A portable welding table stands on four sloping legs, and each needs a foot that grips rough or smooth floors without rocking. One design must fit all four, so we need 80,000 a year.

The leg is a tube, 28.6 x 20.6 mm outside with 2.9 mm corner radii. It leans 27 degrees from plumb in the direction of its 20.6 mm side, and its end is cut level with the floor. Datum is the middle of that cut end, which must sit 4 mm above the floor. A 6.6 mm hole goes through the two narrower sides, 20 mm up the leg. On the front legs a wheel bracket begins 39 mm up.

Each foot carries up to 435 N. It must go on by hand and stay on when the table is lifted or dragged. Floors can be wet and gritty, with some spatter.

Grip and a push-on fit both call for a soft material, so the foot is moulded in TPE.

The socket leans 27 degrees to the sole, so the sole lies flat when the leg is spread. It is 0.6 mm smaller than the tube each way and stretches on. Two pips, 6 mm wide and 1.2 mm high, snap into the hole in the leg and keep the foot from pulling off. The socket reaches 32 mm up the leg, 7 mm short of the wheel bracket.

The sole is a 75 mm disc, over which the floor pressure averages 435/4,418 = 0.1 MPa. It is 2 mm thick at the rim and rises to 4.4 mm near the socket, which is too thin and soft to spread the load evenly. Most of it stays near the tube's end. The tube is open, so only its 1.9 mm wall presses on the foot, over 166/cos 27° = 187 mm², at 435/187 = 2.3 MPa. The ground below gets less than this, but far more than 0.1 MPa. A closed floor 4 mm thick lies under the tube's end and keeps the steel edge off the ground, as long as the edge doesn't cut through. The tube's end must be deburred, and a loaded foot dragged over grit to see whether the floor lasts.

The mould opens along the leg. The disc's edge slopes the same way and the outside has half a degree of draft, so only the soft pips have to spring off the core.

The model, in CadQuery:

```python
"""Foot. Origin in the middle of the leg's end, z up the leg."""

from math import cos, radians, sin, tan
import cadquery as cq

INCH = 25.4
DRAFT = 1
HINGE_Z = 528
SPLAY = 27
COS = cos(radians(SPLAY))
LEG_W = INCH * 9 / 8
LEG_D = INCH * 13 / 16
LEG_WALL = 1.9
FOOT_D, FOOT_RIM, FOOT_CROWN, FOOT_FLOOR, FOOT_WALL, FOOT_MOUTH, FOOT_GRIP = 75, 2, 4.4, 4, 3, 556, 0.6
FOOT_PIP_AT, FOOT_PIP_D, FOOT_PIP_H = 568, 6, 1.2  # they catch in a hole of the leg
LEG_L = (HINGE_Z - FOOT_FLOOR) / COS


def centred(pitch):
    return (-pitch / 2, pitch / 2)


FOOT_SOLE = cq.Plane(
    origin=(0, 0, -FOOT_FLOOR / COS),
    xDir=(1, 0, 0),
    normal=(0, -sin(radians(SPLAY)), COS),
)


def rounded(width, depth, radius):
    return cq.Sketch().rect(width, depth).vertices().fillet(radius)


def above_sole(height):
    """All the room higher than this over the sole."""
    return cq.Workplane(FOOT_SOLE).workplane(offset=height).rect(4 * FOOT_D, 4 * FOOT_D).extrude(2 * FOOT_D)


r, mouth = FOOT_D / 2, LEG_L - FOOT_MOUTH
flare = 2 * mouth * tan(radians(DRAFT / 2))  # the sleeve widens this much per side, downwards

sleeve = (
    cq.Workplane("XY", origin=(0, 0, -mouth))
    .placeSketch(
        rounded(
            LEG_W + 2 * (FOOT_WALL + flare),
            LEG_D + 2 * (FOOT_WALL + flare),
            LEG_WALL + FOOT_WALL + flare,
        )
    )
    .extrude(2 * mouth, taper=DRAFT / 2)
    .intersect(above_sole(0))
)

# the rim goes straight up the leg, not square to the sole
rim = cq.Solid.extrudeLinear(
    cq.Workplane(FOOT_SOLE).circle(r).wires().val(), [], cq.Vector(0, 0, FOOT_RIM / COS)
)
crown = cq.Solid.makeCone(r, r / 2, FOOT_CROWN - FOOT_RIM).moved(
    cq.Location((0, 0, FOOT_RIM / COS)) * FOOT_SOLE.location
)

socket = (
    cq.Workplane("XY", origin=(0, 0, -mouth))
    .placeSketch(rounded(LEG_W - FOOT_GRIP, LEG_D - FOOT_GRIP, 1.5 * LEG_WALL))
    .extrude(2 * mouth)
    .intersect(above_sole(FOOT_FLOOR))
)

foot = sleeve.union(cq.Workplane(obj=rim)).union(cq.Workplane(obj=crown)).cut(socket)
for x in centred(LEG_W - FOOT_GRIP):
    pip = cq.Solid.makeCone(
        FOOT_PIP_D / 2,
        FOOT_PIP_D / 2 - FOOT_PIP_H,
        FOOT_PIP_H,
        cq.Vector(x, 0, LEG_L - FOOT_PIP_AT),
        cq.Vector(-x, 0, 0),
    )
    foot = foot.union(cq.Workplane(obj=pip))

result = foot
```
